- Closes the flat tail of a small robot's base and carries its sockets and buttons.
- The opening lies between the base plate and the lid and is open at both ends. It is 122 mm wide, like the wall behind it, and 40.5 mm high; its centre is the datum. The panel's face must lie flush, 2.5 mm in front of the wall it rests on.
- The wall has M2.5 threads at (±55.5, ±13). Between its posts, 99 mm of width is free behind the panel.
- To be carried: power inlet and USB socket (M16 x 1 threads, 19 mm flanges and nuts); stop socket, power switch and brake release button (M12 x 0.75 threads, 14 mm nuts, flanges up to 15 mm). Threads are 8 mm long, nuts up to 3 mm thick.
- Their leads come from a board whose plugs stand, from left to right: inlet, buttons, stop, USB.
- Plugs are pushed and pulled by hand, indoors.
- 300 a year.

This is a flat plate with round holes, so I laser-cut it from 2.5 mm 5052 sheet, which is also the depth that brings it flush. It is tumbled and anodised.

At 121.6 x 40.1 mm it has 0.2 mm of play above and below, and its open ends stand 0.2 mm inside the wall's flanks. The ports follow the order of the board's plugs, so the leads don't cross: inlet at -37, switch and release button at -14, stop at 14 and USB at 36. Switch and button share one column, 20 mm apart; their nuts measure 16.2 mm over the corners, which leaves 3.8 mm between them. The holes are 0.2 mm over the threads.

The four screw holes are drilled and countersunk to 5.6 mm in a jig, so the heads lie flush. The countersink goes 1.35 mm deep and leaves more than 1 mm of straight hole below it.

The model, in FreeCAD:

```python
"""Tail panel."""

import FreeCAD as App
import Part
from FreeCAD import Vector

CLEARANCE = {2: 2.4, 2.5: 2.9, 3: 3.4, 4: 4.5, 5: 5.5, 6: 6.6}
BASE_R = 61
PLATE_T = 8
LID_Z = 48.5
PANEL_T = 2.5
POST_Y = BASE_R - 5.5
PANEL_SCREW_Z = 13
PANEL_PORTS = {"inlet": (-37, 0, 16.2), "switch": (-14, 10, 12.2), "release": (-14, -10, 12.2), "stop": (14, 0, 12.2), "usb": (36, 0, 16.2)}   # place and hole
DOWN = Vector(0, 0, -1)


def drill(shape, points, d, sink):
    """Through holes from the top face; sink is the diameter of a 90 degree countersink."""
    mouth = sink / 2 + 0.1
    for x, y in points:
        shape = shape.cut(Part.makeCylinder(d / 2, PANEL_T + 2, Vector(x, y, PANEL_T + 1), DOWN))
        shape = shape.cut(Part.makeCone(mouth, 0, mouth, Vector(x, y, PANEL_T + 0.1), DOWN))
    return shape


PANEL_SCREWS = [(side * POST_Y, up * PANEL_SCREW_Z) for side in (1, -1) for up in (1, -1)]
PANEL_SIZE, PANEL_CORNER_R = (2 * BASE_R - 0.4, LID_Z - PLATE_T - 0.4), 1

length, width = PANEL_SIZE
panel = Part.makeBox(length, width, PANEL_T, Vector(-length / 2, -width / 2, 0))
panel = panel.makeFillet(PANEL_CORNER_R, [e for e in panel.Edges if abs(e.CenterOfMass.z - PANEL_T / 2) < 0.01])
for x, y, d in PANEL_PORTS.values():
    panel = panel.cut(Part.makeCylinder(d / 2, PANEL_T + 2, Vector(x, y, -1)))
panel = drill(panel, PANEL_SCREWS, CLEARANCE[2.5], sink=5.6)

result = panel
Part.show(result)
```
